A toy robot holds a rifle in its right fist, and this half of the rifle must carry the grip. Take the barrel's axis and the grip's middle as datum. The fist is open from above by a slit 2.4 mm thick and 6.6 mm long; it closes 16.7 mm below the axis, where a ribbed socket for a 2 mm peg goes 2.6 mm deeper. The slit is also open to the front, down to 12.6 mm below the axis. Below that, the fist reaches 11.2 mm ahead. The hand's top is 6.4 mm below the axis; its wall there ends at 7.9 mm, and the fist is hollow beneath. The other half of the barrel closes on the seam with 2 mm pegs, 2.8 mm long, 6 mm behind and 10.6 mm ahead. Between them they trap a red core: a flange 7.8 mm across and 1.3 mm thick, 25 mm ahead, and a cone from there to 42 mm ahead. Children pull the rifle out often; 100,000 a year.

A grip split down its middle would be two leaves of 1.1 mm that part when the rifle is pulled. So this half carries the whole grip, 2.2 mm thick, together with handle, trigger guard and magazine, as one flat blade that straddles the seam. Next to the barrel the blade is cut back on the far side, to make room for the other half. Were the grip cut back too, its root would be only 1.1 mm thick: 10 N sideways on the barrel, 5.6 mm above it, would bend it at 10 × 5.6 × 6 / (6.4 × 1.1²) = 43 MPa, where ABS yields. So the grip's far half runs on up to 4 mm below the axis, just short of the bore. The other half's designer is asked for a notch there, 1.2 mm deep and 6.6 mm long, right through the wall; without it the halves don't close. The root is then the barrel's wall, 1.6 mm thick but only 1.1 mm in the three grooves there: 1.4 mm on average, and the stress is about 27 MPa.

The grip is 6.4 mm long in section and ends in a peg, 2.4 mm long. A 2 mm peg, held by the socket's crush ribs, wouldn't last: the first press crushes the ribs, and they spring back by only some 0.01 mm, which repeated pulls wear away. So the peg is 1.7 mm across, to slide between the ribs, and a tongue in the grip's rear edge holds the rifle. The tongue is 1 mm thick and 7.4 mm long, rooted at the bottom and freed by a slot. A nose at its top, 0.5 mm proud of the edge and sloped both ways, snaps 0.4 mm under the hand's top wall. A catch of 0.3 mm would barely hold: the rifle can nod on the grip's front corner, 2.4 mm ahead, until its guard meets the fist 0.2 mm below. That draws the nose forward by 0.2 × 8.7 / (11.2 - 2.4) = 0.2 mm, and the peg's play adds nearly 0.1 mm. Beside the slot 4.6 mm of the grip remain, which 10 N sideways on the barrel's axis bends at 10 × 7.9 × 6 / (4.6 × 2.2²) = 21 MPa, less than the root.

The barrel half has a radius of 5.5 mm, which clears the hand by 0.9 mm, and is bored to 3.9 mm to save material. A groove traps the core's flange, and slots at the muzzle, one whole and two halved by the seam, show the cone. Two bosses take the other half's pegs.

ABS suits the tongue, which each pull bends by 0.4 mm at the nose's crest, 7 mm above the root, and so strains by 1.5 × 0.4 × 1 / 7² = 1.2 %. All of it releases along one direction, so the mould needs no side core.

The model, in build123d:

```python
"""Rifle frame. The barrel's axis is the x axis, with the muzzle toward -x, y up and the seam on z = 0; the grip's middle is at x = -41.4."""

import math
from functools import cache
from build123d import *

DRAFT = 1.2
CORE_DRAFT = 0.7  # on bosses, bores and ribs
CRUSH, RIB_H = 0.1, 0.22  # crush ribs bite so deep on each side, and stand so high
PEG_D, PEG_L, PEG_BOSS_D = 2, 2.8, 4.4
RIFLE = [(-21, 3), (-22, 3.5), (-30.4, 4.7), (-30.6, 4.3), (-32, 4.3), (-32.4, 5.3), (-38, 5.5), (-66, 5.5), (-75, 4.9), (-84, 3.7)]  # x, radius
RIFLE_BORE = [(-22.4, 2.2), (-33, 3.1), (-38, 3.9), (-63.6, 3.9), (-63.7, 2.6), (-64.9, 2.6), (-65.05, 4), (-66.45, 4), (-66.5, 3.5), (-68, 3.5), (-68.1, 3.9), (-75, 3.7), (-84.5, 2.5)]
RIFLE_GROOVES, RIFLE_GROOVE = [-38.6, -40.6, -42.6, -56.8, -59.2, -61.6, -64], (1, 0.5)  # wide, deep
RIFLE_RAIL = (-55, -34.6, 3, 5.4, 3.2, 0.4)  # along the foot of the handle
MUZZLE_SLOT = (-72.4, 1.7)  # ends at, wide
BLADE_T = 2.2
HANDLE = [(-35.8, 4.6), (-35.8, 6.5), (-41.4, 11, 1.5), (-58, 11, 2), (-62.3, 6.5), (-62.3, 4.6)]
HANDLE_WINDOW = [(-43.3, 4), (-43.3, 6.2), (-45.6, 8.9, 0.6), (-53, 8.9, 0.6), (-54.8, 6.2), (-54.8, 4)]
GRIP_X, GRIP_END, GUARD_Y = (-44.6, -38.2), -16.7, (-12.4, -10.5)
GRIP_ROOT = -4  # the grip's far half reaches up so far, into a notch of the other half
GRIP_PEG_D, GRIP_PEG_L = 1.7, 2.4  # slides between the ribs of the fist's socket
TONGUE_T, TONGUE_Y, TONGUE_SLOT, NOSE = 1, (-15.4, -8), 0.8, 0.5  # thick, from root to top, slot round it, nose proud of the grip's rear edge
MAGAZINE = [(-56.8, -4.6), (-56.8, -10.5), (-53.2, -10.5), (-53.2, -13), (-55, -15.4, 1), (-64.4, -15.8, 1.5), (-64.4, -4.6)]
RIFLE_PEGS = [(-35.4, 0), (-52, 0)]
CUT = Mode.SUBTRACT
THROUGH = 40


def slope(degrees):
    return math.tan(math.radians(degrees))


def polar(radius, degrees, origin=(0, 0)):
    return origin[0] + radius * math.cos(math.radians(degrees)), origin[1] + radius * math.sin(math.radians(degrees))


def box(x0, x1, y0, y1):
    return [(x0, y0), (x1, y0), (x1, y1), (x0, y1)]


def outline(corners, inset=0.0, z=0.0):
    """The closed wire through the corners, moved in by inset."""
    spots = [Vector(c[0], c[1], z) for c in corners]
    count = len(spots)
    hand = math.copysign(1, sum(spots[k - 1].cross(spots[k]).Z for k in range(count)))
    bends = []
    for k, corner in enumerate(corners):
        come, go = (spots[k] - spots[k - 1]).normalized(), (spots[(k + 1) % count] - spots[k]).normalized()
        turn = math.atan2(come.cross(go).Z, come.dot(go))
        inward = Vector(0, 0, hand).cross(come + go).normalized()
        tip = spots[k] + inward * (inset / math.cos(turn / 2))
        if len(corner) == 2:
            bends.append([tip])
            continue
        convex = math.copysign(1, turn * hand)
        radius = max(corner[2] - convex * inset, 0.2)
        reach = radius * abs(math.tan(turn / 2))
        bends.append([tip - come * reach, tip + inward * (convex * radius * (1 / math.cos(turn / 2) - 1)), tip + go * reach])
    edges = []
    for k, bend in enumerate(bends):
        edges += [Edge.make_three_point_arc(*bend)] if len(bend) == 3 else []
        edges.append(Edge.make_line(bend[-1], bends[(k + 1) % count][0]))
    return Wire(edges)


def ruled_loft(wires):
    """Straight from wire to wire, with true planes wherever a side is flat."""
    faces = []
    for face in Solid.make_loft(wires, ruled=True).faces():
        corners = [Vector(v) for v in face.vertices()]
        if face.geom_type == GeomType.BSPLINE and len(corners) == 4:
            corners = [face.position_at(*uv) for uv in ((0, 0), (1, 0), (1, 1), (0, 1))]
            normal = (corners[2] - corners[0]).cross(corners[3] - corners[1]).normalized()
            if all(abs((face.position_at(*uv) - corners[0]).dot(normal)) < 1e-8 for uv in ((1, 0), (0.5, 0), (0.5, 1), (0, 0.5), (1, 0.5))):
                face = Face(Wire.make_polygon(corners))
        faces.append(face)
    return Solid(Shell(faces)).fix()


def pad(corners, top, edge=0.0, inset=0.0, base=0.0, draft=DRAFT):
    """A drafted prism that narrows from base to top (either may be the higher), with a bevel of edge round its top."""
    way, high = math.copysign(1, top - base), abs(top - base)
    lean = (high - edge) * slope(draft)
    levels = [(inset, base), (inset + lean, top - way * edge)] + ([(inset + lean + edge, top)] if edge else [])
    return ruled_loft([outline(corners, *level) for level in levels])


def block(x0, x1, y0, y1, top, edge=0.0, **how):
    return pad(box(x0, x1, y0, y1), top, edge, **how)


def sunk(corners, floor, grow=0.0):
    """A prism that widens upward from floor: a recess in the outside, or a rib that hangs in the inside."""
    return pad(corners, floor + THROUGH, inset=-grow, base=floor, draft=-CORE_DRAFT)


def turned(profile, at=(0, 0)):
    """The profile (radius, z), revolved about an upright axis."""
    return Solid.revolve(Face(Wire.make_polygon([(at[0] + r, at[1], z) for r, z in profile])), 360, Axis((*at, 0), (0, 0, 1)))


def post(at, d, top, edge=0.0, base=0.0, draft=DRAFT):
    """A round pad."""
    way = math.copysign(1, top - base)
    r = d / 2 - (abs(top - base) - edge) * slope(draft)
    return turned([(0, base), (d / 2, base), (r, top - way * edge), *([(r - edge, top)] if edge else []), (0, top)], at)


def tower(at, d, floor=0.0):
    """A round that widens upward from floor: a boss that hangs in the inside, or a pocket in the outside."""
    return post(at, d, floor + THROUGH, base=floor, draft=-CORE_DRAFT)


def peg_hole(at, base=0.0, depth=PEG_L + 0.3, d=PEG_D, ribs=4):
    """The peg touches only sharp ribs, and crushes them. Their width, not the interference, sets the load: 25 N to press, 14 to 21 MPa in the boss."""
    tip = d / 2 - CRUSH
    root, step = tip + RIB_H, 360 / ribs
    half = math.degrees(RIB_H * slope(30) / root)
    corners = [polar(r, k * step + turn, at) for k in range(ribs) for r, turn in ((root, -half), (tip, 0), (root, half), (root, step / 2))]
    return pad(corners, base + depth, base=base, draft=0)


def lying(profile, y=0.0, arc=180):
    """The profile (x, radius), revolved about a line along x in the parting; its ends are slightly domed, for draft."""
    (x0, r0), (x1, r1) = profile[0], profile[-1]
    way = math.copysign(slope(2 * DRAFT), x1 - x0)
    corners = [(x0 - way * r0, y, 0), *[(x, y + r, 0) for x, r in profile], (x1 + way * r1, y, 0)]
    return Solid.revolve(Face(Wire.make_polygon(corners)), arc, Axis((0, y, 0), (1, 0, 0)))


def spot(at, degrees=0.0):
    return Location((*at, 0), (0, 0, degrees))


@cache
def rifle_half():
    """Along its own axis, with y up from it."""
    (wide, deep), (slot_end, slot_wide), r = RIFLE_GROOVE, MUZZLE_SLOT, RIFLE[6][1]
    grooves = [(x + dx * wide / 2, r - dr * deep) for x in RIFLE_GROOVES for dx, dr in ((1.2, 0), (0.8, 1), (-0.8, 1), (-1.2, 0))]
    slit = [(slot_end, -slot_wide / 2, slot_wide / 2 - 0.05), (slot_end, slot_wide / 2, slot_wide / 2 - 0.05), (-90, slot_wide / 2), (-90, -slot_wide / 2)]
    with BuildPart() as half:
        add([lying([*RIFLE[:7], *grooves, *RIFLE[7:]]), block(*RIFLE_RAIL)])
        add(lying(RIFLE_BORE) - [tower(at, PEG_BOSS_D) for at in RIFLE_PEGS], mode=CUT)
        add([sunk(slit, 0), block(-90, slot_end, -7, 7, slot_wide / 2)], mode=CUT)
    return half.part


t, r = BLADE_T / 2, RIFLE[6][1]
(foot, top), back = TONGUE_Y, GRIP_X[1] - TONGUE_T
tongue_slot = [(back - TONGUE_SLOT, foot, 0.35), (back, foot, 0.35), (back, top), (GRIP_X[1] + 1, top), (GRIP_X[1] + 1, top + TONGUE_SLOT), (back - TONGUE_SLOT, top + TONGUE_SLOT, 0.35)]
# The nose snaps under the hand's top wall; it slopes both ways, to go in and come out.
grip = [(GRIP_X[1], -4.6), (GRIP_X[1], top + 0.1), (GRIP_X[1] + NOSE, top + 0.1 - NOSE), (GRIP_X[1], top - 1.6), (GRIP_X[1], GRIP_END, 0.8), (GRIP_X[0], GRIP_END, 0.8), (GRIP_X[0], GUARD_Y[0]), (MAGAZINE[2][0] - 1, GUARD_Y[0]), (MAGAZINE[2][0] - 1, GUARD_Y[1]), (GRIP_X[0], GUARD_Y[1]), (GRIP_X[0], -4.6)]
with BuildPart() as blade:
    add([pad(corners, t, base=-t, draft=0) for corners in (HANDLE, grip, MAGAZINE)])
    add([pad(HANDLE_WINDOW, t, base=-t, draft=0), pad(tongue_slot, t, base=-t, draft=0), block(-90, 0, -r - 0.1, r + 0.1, -2, draft=0)], mode=CUT)
    add(block(*GRIP_X, -r - 0.2, GRIP_ROOT, -t, base=t, draft=0))  # the grip's root keeps its full thickness
    add([block(-62.6, -57.6, y - 0.4, y + 0.4, way * (t + 0.3), base=way * t) for y in (-7.4, -9.2) for way in (1, -1)])
with BuildPart() as frame:
    add([rifle_half(), blade.part, spot((sum(GRIP_X) / 2, GRIP_END), -90) * lying([(-1, GRIP_PEG_D / 2), (GRIP_PEG_L - 0.3, GRIP_PEG_D / 2), (GRIP_PEG_L, GRIP_PEG_D / 2 - 0.3)], arc=360)])
    add([peg_hole(at) for at in RIFLE_PEGS], mode=CUT)

result = frame.part
```
